When a bottle-top pump draws a dose, air has to replace the liquid in the bottle. It enters through this part, which screws into the side of the pump's valve block. All distances are measured outward from the face of the block's port.

- The port is threaded M8 × 1, 4 mm deep, and opens into the air space above the bottle. Its flat face is 12 mm in diameter.
- A cover surrounds the block, with a 10.4 mm hole in line with the port. Its outside is 9.1 mm out at the hole's axis and 9.2 mm out at 6 mm below it. The part hides this hole but must tighten on the block, not on the cover.
- It passes 10 mL of air in 1 s with less than 5 mbar of loss.
- No opening over 1.5 mm, to limit evaporation of ethanol.
- It comes out for cleaning with a coin up to 1.5 mm thick.
- It meets bleach and ethanol vapour and is autoclaved at 121 °C.
- 20,000 are needed a year.

A 1.2 mm hole settles both air demands. At 10 mL/s its 1.13 mm² gives about 9 m/s, and ½ × 1.2 × 9² is roughly 50 Pa. Even three times that, to allow for losses at the edges, is 1.5 mbar. The hole is also below the 1.5 mm limit for evaporation.

Behind it the bore is about 5 mm wide, so only the last 1.6 mm is narrow and the core pin stays sturdy.

The part tightens on a shoulder between its 8 mm thread and its 10 mm neck, which passes the cover's hole with 0.2 mm to spare all round. The head starts 9.7 mm out, about 0.5 mm clear of the cover at the closest point. At 12.4 mm across, it overlaps the hole by 1 mm all round.

Moulded parts need that much. The cover's radius, the block's face and the neck's length can each be 0.1 mm out, 0.3 mm together. With a 9.3 mm neck the gap is only 0.1 mm, and the head then meets the cover 0.2 mm before the shoulder seats. The 9.7 mm neck (`VENT_NECK_L`) still leaves 0.2 mm at worst.

A slot 1.6 mm wide and 1.2 mm deep takes the coin. The air hole opens in its floor, so something flat against the head doesn't close it.

It is injection-moulded in PP, which bears the vapours and 121 °C. Split mould halves form the short outside thread.

CAD program (FreeCAD, mm):

```python
"""Vent cap. Origin on the shoulder that seats on the block."""

import FreeCAD as App
import Part
from FreeCAD import Vector

PORT_D = 10
VENT_D = 8
VENT_THREAD = 4
VENT_NECK_L = 9.7
VENT_HEAD_D = 12.4


def profile(points):
    """A closed outline."""
    outline = [Vector(x, 0, z) for x, z in points]
    return Part.Face(Part.makePolygon(outline + outline[:1]))


head, top, r = VENT_NECK_L, VENT_NECK_L + 2.8, VENT_HEAD_D / 2
cap = profile([
    (2.5, -VENT_THREAD),
    (VENT_D / 2, -VENT_THREAD),
    (VENT_D / 2, 0),
    (PORT_D / 2, 0),
    (PORT_D / 2, head),
    (r, head),
    (r - 0.05, top),
    (0.6, top),
    (0.6, head),
    (2.35, head),
]).revolve(Vector(0, 0, 0), Vector(0, 0, 1), 360)

rim = [e for e in cap.Edges
       if isinstance(e.Curve, Part.Circle) and abs(e.Curve.Radius - (r - 0.05)) < 1e-4]
cap = cap.makeFillet(0.8, rim)

slot = Part.makeBox(VENT_HEAD_D, 1.6, 2.4, Vector(-r, -0.8, top - 1.2))  # coin slot
cap = cap.cut(slot)

result = cap
Part.show(result)
```
